A cabinet door on the side of our machine closes onto a foam seal, and the seal needs a flat seat between two frame posts. Design that seat. It must lie flush with the posts' outer faces.

Origin: centre of the door opening, x toward the machine's front, z up. This is the left-hand door; the right-hand one, with its latches and its seat, is the same turned upside down.

- Post faces at x = −223 and x = +312.
- The seal is 9 mm wide. Its outer edge follows a rectangle 520 mm wide and 1792 mm high. Along its rear edge it lies on the post itself.
- Two latch cams pivot at x = 216, z = 392 and −302. Each is 58 mm long and 26 mm wide. It swings from pointing down to pointing forward, through the plane of the seat, and catches on a strip outside it.

Leave the opening as large as you can for service. The only load is the seal's pressure. Two per machine, 80 a year. Other small plates are cut in the same shop.

Four welded strips would have to be straightened before a seal could lie on them. One ring cut by laser from 4.76 mm S235 plate is flat from the start. The large piece that drops out of it becomes stock for small plates.

The ring fills the 535 mm between the posts and is 1792 mm high. Top and bottom bars are 12 mm wide: 9 mm for the seal and 3 mm to spare. The front bar is 64 mm wide, because it must reach from the post to 3 mm inside the seal. The rear bar carries no seal and is only a 20 mm tie along the post. The opening left is 451 × 1768 mm.

Two pockets in the front bar let the cams through. Each is 30 mm deep and 71 mm high and clears the cam's corners by at least 2.5 mm as it swings. Behind them 34 mm of the bar remains.

The pockets also cut through the seal's line, and alone would leave the seal without a seat for 71 mm at each cam. So an S235 bridge 3 mm thick, 11 mm wide and 91 mm long is welded across each pocket before the ring goes in, on the outer face and level with the front bar's inner edge, with 10 mm on the bar at each end. The cams need the room behind, so the bridges alone stand 3 mm proud of the posts' faces. Each carries 8 mm of the seal's 9 mm; the last 1 mm keeps it clear of the strip that the cam catches on, so that side gets no weld. The cams' faces run level with the seat's outer face, so they rub along the back of the bridge and pull on it as they draw the door shut. Its section modulus is 11 × 3² / 6 = 16.5 mm³, and 200 N from a cam a third of the way along, the worst place between welded ends, stresses it to 200 × 71 × 4 / 27 / 16.5 = 127 MPa, 54% of the yield strength. The seal's designer is asked for 4 mm foam in place of the 7 mm over the 91 mm of each bridge, which keeps the seal's face level.

CAD program (CadQuery, mm):

```python
"""Tall door frame."""

import cadquery as cq


def pair(pitch, about=0):
    return about - pitch / 2, about + pitch / 2


SEAM, DOOR_GAP = 3, 4
SILL_TOP = 213
HEADER = 2005
MULLION_Y = (1213, 1314)
REAR_Y = 1830
SHELF = 4.76
LATCH_Y = 1356
LATCH_PITCH = 694
LATCH_PIVOT = 45
TALL_DOOR = (REAR_Y - MULLION_Y[1] - DOOR_GAP, HEADER - SILL_TOP - 2 * SEAM)
TALL_AT = ((MULLION_Y[1] + REAR_Y) / 2, (SILL_TOP + HEADER) / 2)
TALL_OPENING = (TALL_DOOR[0] + 2 * DOOR_GAP, HEADER - SILL_TOP)
WIDE_TUBE = 80
SIDE_POSTS_Y = (472, 1220, 1835)
DOOR_STOP, DOOR_STILE, CAM_REACH, CAM_HALF = 12, 20, 58, 13  # the frames behind the door seals; the latch cams that pass them
SEAL_BRIDGE = (11, 3, 10)  # width, thickness, lap on the bar at each end


def plate(w, h, about=(0, 0)):
    return cq.Workplane("XZ").center(*about).rect(w, h).extrude(-SHELF)


def door_frame(w, h, middle, posts):
    """Welded flush between two posts; together they seat the seal all round, until pockets are cut.
    middle (of the opening) and posts are distances from the machine's front face toward its rear."""
    rear, front = middle - posts[1] + WIDE_TUBE / 2, middle - posts[0] - WIDE_TUBE / 2
    start, end = rear + DOOR_STILE, min(front - DOOR_STILE, w / 2 - DOOR_STOP)
    window = plate(end - start, h - 2 * DOOR_STOP, ((start + end) / 2, 0)).edges("|Y").fillet(10)
    return plate(front - rear, h, ((rear + front) / 2, 0)).cut(window)


def make_tall_door_frame():
    reach, above, below = CAM_REACH + 4, CAM_HALF + 4, CAM_REACH - 4
    wide, thick, lap = SEAL_BRIDGE
    edge = TALL_OPENING[0] / 2 - DOOR_STOP  # inner edge of the front bar
    frame = door_frame(*TALL_OPENING, TALL_AT[0], SIDE_POSTS_Y[1:])
    for z in pair(LATCH_PITCH, LATCH_PIVOT):  # the cams swing in here, behind the strip that they catch on; this also cuts the seal's seat
        middle = z + (above - below) / 2
        notch = plate(2 * reach, above + below, (TALL_AT[0] - LATCH_Y, middle))
        frame = frame.cut(notch.edges("|Y").fillet(6))
        # welded on the outer face, a bridge carries the seal across the pocket
        bridge = cq.Workplane("XZ").center(edge + wide / 2, middle).rect(wide, above + below + 2 * lap).extrude(thick)
        frame = frame.union(bridge)
    return frame


result = make_tall_door_frame()
```
